This is the bottom plate of a welded crossbeam. A carriage of about 0.5 t runs on rails beneath it, and two upright tubes on the carriage pass through it.

Datum: carriage at mid travel; x along, y across.
- On top: a box 400 wide from x = -1,060 to 1,440, and two boxes from y = ±400 to ±500, x ±930.
- Below: rail seats 60 wide at y = ±125, x ±1,060. Two webs at y = ±50, x = 970 to 1,425, bring in a thrust of 106 kN along x.
- Tubes: 88.9 mm across, at y = ±330, moving ±500 mm in x and up to 40 mm further into the end stops.
- End stops bolt on below with M10 screws at x = ±920, y = ±35, which reach 15 mm into the plate.
- Quantity: one a year.

The boxes, rail seats and webs are all welded to this plate, so it is best in one piece: 20 mm S355, laser cut, 2,500 mm long and 1,000 wide. Past x = ±940 it narrows to 400 mm, the width of the middle box. Those tongues back the ends of the rail seats and, on the right, the thrust webs.

Two slots of 1,620 x 110 mm let the tubes travel. They leave 10.5 mm beside a tube and 265 mm beyond it at the end of its stroke, well past the stops. Each slot ends 75 mm from the middle box and 15 mm from the outer one, so both boxes stand on solid plate.

The corners have a 12 mm radius, which also eases the notches where the tongues begin. Four M10 threads for the stops go straight into the 20 mm thickness.

The part in FreeCAD (millimetres):

```python
"""Under plate. The crossbeam's underside, with a slot for each of the carriage's two upright tubes."""

import FreeCAD as App
import Part
from FreeCAD import Vector

BOTH = (-1, 1)


def row(count, pitch):
    """Evenly spaced stations about zero."""
    return [(k - (count - 1) / 2) * pitch for k in range(count)]


SPINE = (400, 250, 10, 20)
UNDER_T = 20
CROSSBEAM = (1880, 1000)
SPINE_X = (-1060, 1440)
WIRE_Y = 330
BUFFER_X = 900
BUFFER_SCREWS = row(2, 70)


def plate(corners, thickness, r):
    """A polygon with rounded corners, extruded from its plane."""
    points = [Vector(x, y, 0) for x, y in corners]
    outline = Part.Face(Part.makePolygon(points + points[:1]))
    body = outline.extrude(Vector(0, 0, thickness))
    uprights = [e for e in body.Edges if e.BoundBox.ZLength > thickness / 2]
    return body.makeFillet(r, uprights)


def slots(centres, length, width, z):
    """Round-ended slots along x, between two heights."""
    r = width / 2
    h = length / 2 - r
    tools = []
    for x, y in centres:
        a = Vector(x - h, y - r, z[0])
        b = Vector(x + h, y - r, z[0])
        c = Vector(x + h, y + r, z[0])
        d = Vector(x - h, y + r, z[0])
        outline = Part.Wire([
            Part.LineSegment(a, b).toShape(),
            Part.Arc(b, Vector(x + h + r, y, z[0]), c).toShape(),
            Part.LineSegment(c, d).toShape(),
            Part.Arc(d, Vector(x - h - r, y, z[0]), a).toShape(),
        ])
        tools.append(Part.Face(outline).extrude(Vector(0, 0, z[1] - z[0])))
    return tools


def holes(centres, d):
    """Through holes along z."""
    return [Part.makeCylinder(d / 2, UNDER_T + 2, Vector(x, y, -1)) for x, y in centres]


end, side, neck = CROSSBEAM[0] / 2, CROSSBEAM[1] / 2, SPINE[0] / 2
rear = [(SPINE_X[1], neck), (end, neck), (end, side), (-end, side), (-end, neck), (SPINE_X[0], neck)]
piece = plate(rear + [(x, -y) for x, y in reversed(rear)], UNDER_T, 12)
piece = piece.cut(slots([(0, j * WIRE_Y) for j in BOTH], 1620, 110, (0, UNDER_T)))
piece = piece.cut(holes([(i * (BUFFER_X + 20), v) for i in BOTH for v in BUFFER_SCREWS], 10))

result = piece
Part.show(result)
```
